A trimmer's cutting head is a moulded plastic cup on a steel shaft. The plastic can't take the shaft's drive directly, so a separate part between them has to.
- Shaft: 12.01 mm round, with two flats 10 mm apart and 12.5 mm long. The cup's own floor covers the lowest 2.5 mm of them.
- The cup slides on and off the shaft by hand.
- When the line snags, the torque reaches 6.4 N m.
- The cup's hub is 24 mm across; the part stays inside a 20 mm circle.
- Pressure on the cup's plastic below 20 MPa.
- It must never come loose in the cup.
- Wet grass and grit; 60,000 a year.

Two narrow flats have to hand 6.4 N m to plastic. Each flat is 6.7 mm wide, and over 10 mm of length the pressure at its edges peaks near 87 MPa. That needs steel; the plastic then needs a larger shape round it.

Outside I use a hexagon, 16 mm across the flats. With the load rising toward the corners, its six sides press on the cup with about 15 MPa. The corners lie on an 18.5 mm circle, so the hub keeps 2.8 mm of plastic over them.

The bore follows the shaft with 0.15 mm of play over the flats and 0.14 on the round, enough to slide on by hand. The thinnest wall is 1.9 mm.

The section is the same all along its 10 mm, with no undercut, so it can be pressed from iron powder and sintered to shape without machining. The cup is moulded round it and shrinks onto it. On the shaft it is also shut in between the cup's floor and the shaft's shoulder; off the shaft only the shrinkage holds it, which needs a pull test.

The part in OpenSCAD (millimetres):

```openscad
// Cup driver. Moulded into the cup; the shaft's two flats drive it.

$fn = 96;

WALL = 2.5; // moulded walls

JOURNAL = 12.01;
CUP_SEAT = -48;
CUP_CEILING = -60.5;
ARBOR = 10;
DRIVER = 16; // across the flats

height = CUP_SEAT - CUP_CEILING - WALL;

module bore() {
    intersection() {
        circle(r = JOURNAL / 2 + 0.07);
        square([14, ARBOR + 0.15], center = true);
    }
}

module driver() {
    linear_extrude(height)
        difference() {
            circle(d = 2 * DRIVER / sqrt(3), $fn = 6);
            bore();
        }
}

driver();
```
